- A dark cover that closes a robot's torso from below, where the torso covers are cut high in front and behind.
- 50 a year, used indoors, no load.
- Datum: waist axis, and the underside of the torso's floor plate; y rearward, mm.
- Floor plate: 8 thick, with 3.4 holes for screws from above at x ±58, y −36 and 28.
- Waist drive: 98 across, on the axis, fixed to the same plate.
- Torso covers: lower edge 66 below the datum in front and behind. At 54 below, their inside lies at y −84 and 76. Side pads reach in to x ±108.
- Hip cover: its top lies 107 below the datum. The torso turns 90 degrees each way over it.
- Pelvis frame, within the hip cover: its top lies 106 below the datum, and its corners reach 59 from the axis.

The band must fill the view under the torso's edge without touching the hip. It is a shallow tray, printed in PA12 with 2.5 walls, since its curved outline and long posts come out in one piece without tooling.

Its floor lies 105 below the plate, 2 above the hip cover but only 1 above the pelvis frame, whose corners reach 5 past the edge of the tray's hole. A print 0.3% too tall still leaves 0.7 there. Its rim rises to 54 below, so it overlaps the torso covers by 12 and no gap shows. The outline follows the covers, 1 inside them at the rim and 2 at the floor. The flanks are cut flat at x ±107, again 1 from the side pads.

A hole of 108 passes the waist drive with 5 all round.

Four posts, 9 across, rise from the tray to the floor plate. They are slender, but carry only the band. Each has a 2.3 pilot 12 deep, so a 2.9 x 16 tapping screw from above bites 8 below the plate.

The model, in CadQuery:

```python
"""Waist band. z counts up from the ground: the underside of the torso's floor plate lies at z = 1231. The waist axis is x = y = 0."""

import math
import cadquery as cq

WALL = 2.5
TORSO_ROWS = [(1088, 113, -70, 66, 3), (1130, 115, -77, 72, 3.1), (1170, 119, -85, 78, 3.2), (1240, 129, -97, 87, 3.2), (1300, 139, -101, 90, 3.2),
              (1355, 148, -98, 85, 3.2), (1405, 152, -84, 72, 3.1), (1441, 149, -63, 58, 3), (1459, 129, -45, 52, 2.6), (1472, 92, -33, 52, 2.2),
              (1485, 64, -27, 54, 2), (1503, 47, -24, 55, 2), (1528, 39, -23, 55, 2), (1574, 39, -23, 55, 2)]
TORSO_Z = 1231
BAND_POSTS = [(x, y) for x in (-58, 58) for y in (-36, 28)]
BAND_Z = 1126
HEM = [(0, 1094), (20, 1094, 40), (48, 1118, 60), (77, 1165, 40), (130, 1165)]
SIDE_CAP = (110.5, 8, 1140)


def between(rows, z):
    """The row at height z, on curves through the given rows that never overshoot them."""
    rates = [[(v - u) / (b[0] - a[0]) for u, v in zip(a, b)] for a, b in zip(rows, rows[1:])]
    slopes = [rates[0], *([2 * p * q / (p + q) if p * q > 0 else 0 for p, q in zip(a, b)] for a, b in zip(rates, rates[1:])), rates[-1]]
    k = min(max(sum(r[0] <= z for r in rows) - 1, 0), len(rows) - 2)
    h = rows[k + 1][0] - rows[k][0]
    t = (z - rows[k][0]) / h
    return [(1 + 2 * t) * (1 - t) ** 2 * a + t * (1 - t) ** 2 * h * p + t * t * (3 - 2 * t) * b + t * t * (t - 1) * h * q
            for a, b, p, q in zip(rows[k], rows[k + 1], slopes[k], slopes[k + 1])]


def section(z, half, y0, y1, n):
    """A superellipse at height z."""
    edges = []
    across = [half * math.cos(k * math.pi / 240) for k in range(241)]
    deep = [(y1 - y0) / 2 * max(1 - abs(x / half) ** n, 0) ** (1 / n) for x in across]
    for way in (1, -1):
        fine = [cq.Vector(x, (y0 + y1) / 2 + way * d * (0 < k < 240), z) for k, (x, d) in enumerate(zip(across, deep))]
        run = [0]
        for a, b in zip(fine, fine[1:]):
            run.append(run[-1] + (b - a).Length)
        points = [fine[0]]
        for k in range(1, 12):
            s = run[-1] * k / 12
            i = sum(r <= s for r in run) - 1
            points.append(fine[i] + (fine[i + 1] - fine[i]) * ((s - run[i]) / (run[i + 1] - run[i])))
        points.append(fine[-1])
        step = min(run[-1] / 12, 1.5 * deep[120])
        edges.append(cq.Edge.makeSpline(points, tangents=[cq.Vector(0, way * step, 0), cq.Vector(0, -way * step, 0)],
                                        parameters=list(range(13)), scale=False))
    return cq.Wire.assembleEdges(edges)


def pegs(z, spots, d, depth):
    """Cylinders that run down from height z."""
    return cq.Workplane("XY", origin=(0, 0, z)).pushPoints(spots).circle(d / 2).extrude(-depth)


def band_outline(z, inset):
    _, half, y0, y1, n = between(TORSO_ROWS, z)
    return section(z, half - inset, y0 + inset, y1 - inset, n)


def band_body(lower, upper, flat):
    """A loft between two outlines, cut flat at x = -flat and x = flat."""
    sides = cq.Workplane("XY").box(2 * flat, 400, 2000, centered=(True, True, False))
    return cq.Workplane(obj=cq.Solid.makeLoft([lower, upper])).intersect(sides)


inset, top, flat = WALL + 1, HEM[-1][1] + 12, SIDE_CAP[0] - 3.5
outside = band_body(band_outline(BAND_Z, inset + 1), band_outline(top, inset), flat)
inside = band_body(band_outline(BAND_Z + WALL, inset + 1 + WALL), band_outline(top + 1, inset + WALL), flat - WALL)

result = (
    outside.cut(inside)
    .union(pegs(TORSO_Z, BAND_POSTS, 9, TORSO_Z - BAND_Z - 1))
    .cut(pegs(TORSO_Z, BAND_POSTS, 2.3, 12))
    .cut(pegs(BAND_Z + WALL + 1, [(0, 0)], 108, 5))
)
```
